The top and left side of a bench instrument need a cover that keeps hands off mains parts and comes off sideways for service. In mm left of the machine's middle (x), behind the base's front (y) and above the bench (z), it stands on a ledge from x 233 to 235.5 at z 30, against two lugs with M4 threads at y 115 and 240, z 40, and laps a front panel, whose face leans from y 20, z 84.5 to y 58, z 178, and a rear panel at y 284.5, whose flange bears it at z 178.5. A bridge with its edge at x 21 and its underside at z 181.3 holds the inner edge down, turns down in front of y 62 and rests on an equally wide post behind y 268; the cover also takes an M4 earth stud at y 265, z 70, and 100 a year are made, for indoor use.

Two flat faces at right angles call for one sheet with one bend, so I laser-cut the cover from 5052-H32, fold it and paint it. Sheet of 2.5 mm fills the base's ledge and ends flush with it. The bend's inner radius is 4 mm.

The inner edge slides 3 mm under the bridge with 0.3 mm of play. The bridge then keeps it from lifting, and two M4 screws low on the side are enough: none is needed on top, and the cover comes straight off to the left. Where the bridge turns down and where its post stands, the edge is set back by 3.3 mm to clear them by 0.3 mm.

The side's front edge slants with the panel and stands 1 to 5 mm ahead of its face, so the panel's end is covered. At the back the cover overhangs the rear panel by 2.5 mm. A 4 mm hole takes the earth stud, since paint would otherwise insulate the cover. The hole and the seat round it are masked before painting, so that the stud and its lead's ring meet bare metal.

The model, in FreeCAD:

```python
"""Left cover. Here x runs to the right from the machine's middle, so the brief's x values are negative; y and z are as in the brief."""

import math

import FreeCAD as App
import Part
from FreeCAD import Vector

RIGHT = Vector(1, 0, 0)
BACK = Vector(0, 1, 0)
CLEAR = {2: 2.4, 3: 3.4, 4: 4.5, 5: 5.5}  # clearance holes
BASE_HALF = 240
BASE_HEIGHT = 30
CENTRE_X = -6.5  # of the bridge
CABINET_HALF, CABINET_TOP, COVER_T, COVER_BEND = 235.5, 181, 2.5, 4
INNER_HALF, INNER_TOP = CABINET_HALF - COVER_T, CABINET_TOP - COVER_T
COVER_SIDE = [(7, BASE_HEIGHT), (287, BASE_HEIGHT), (287, CABINET_TOP), (55, CABINET_TOP), (55, INNER_TOP - COVER_BEND), (7, 66, 20)]
COVER_SCREW_Y = (115, 240)
COVER_SCREW_Z = 40
BRIDGE_HALF = 14.5
BRIDGE_END = 298
COVER_PLAY, COVER_LAP, COVER_LAP_FRONT = 0.3, 3, 63  # of the covers under the bridge
REAR_POST_HEAD = (268, 168)
COVER_EARTH_AT = (265, 70)


def block(x, y, z):
    """A box between two values on each axis."""
    return Part.makeBox(abs(x[1] - x[0]), abs(y[1] - y[0]), abs(z[1] - z[0]), Vector(min(x), min(y), min(z)))


def boss(d, at, way, length):
    return Part.makeCylinder(d / 2, length, Vector(*at), Vector(*way))


def outline(points, place):
    """A face through corners (u, v), or (u, v, radius) where they are round; place(u, v) gives the point in space."""
    corners = [place(p[0], p[1]) for p in points]
    paths = []  # the corner itself, or start, middle and end of its arc
    for i, p in enumerate(points):
        corner = corners[i]
        if len(p) == 2:
            paths.append([corner])
            continue
        radius = p[2]
        before = (corners[i - 1] - corner).normalize()
        after = (corners[(i + 1) % len(corners)] - corner).normalize()
        half = before.getAngle(after) / 2
        reach = radius / math.tan(half)
        middle = (before + after).normalize() * (radius / math.sin(half) - radius)
        paths.append([corner + before * reach, corner + middle, corner + after * reach])
    edges = []
    for i, path in enumerate(paths):
        edges.append(Part.LineSegment(paths[i - 1][-1], path[0]).toShape())
        if len(path) == 3:
            edges.append(Part.Arc(*path).toShape())
    return Part.Face(Part.Wire(edges))


def profile(points, x):
    """An outline in y and z, extruded from x[0] to x[1]."""
    return outline(points, lambda u, v: Vector(x[0], u, v)).extrude(RIGHT * (x[1] - x[0]))


def elevation(points, y):
    """An outline in x and z, extruded from y[0] to y[1]."""
    return outline(points, lambda u, v: Vector(u, y[0], v)).extrude(BACK * (y[1] - y[0]))


side = -1

edge = CENTRE_X + side * (BRIDGE_HALF - COVER_LAP)
cover = elevation([(edge, CABINET_TOP), (side * CABINET_HALF, CABINET_TOP, COVER_BEND + COVER_T), (side * CABINET_HALF, BASE_HEIGHT),
                   (side * INNER_HALF, BASE_HEIGHT), (side * INNER_HALF, INNER_TOP, COVER_BEND), (edge, INNER_TOP)], (0, BRIDGE_END))
cover = cover.common(profile(COVER_SIDE, (-BASE_HALF, BASE_HALF)))
for y in ((0, COVER_LAP_FRONT), (REAR_POST_HEAD[0] - 1, BRIDGE_END)):  # round the bridge's tab and the rear post
    cover = cover.cut(block((CENTRE_X, CENTRE_X + side * (BRIDGE_HALF + COVER_PLAY)), y, (INNER_TOP, CABINET_TOP)))
for y in COVER_SCREW_Y:
    cover = cover.cut(boss(CLEAR[4], (side * INNER_HALF, y, COVER_SCREW_Z), (side, 0, 0), COVER_T))
cover = cover.cut(boss(4, (side * INNER_HALF, *COVER_EARTH_AT), (side, 0, 0), COVER_T))  # for the earth stud

result = cover.removeSplitter()
Part.show(result)
```
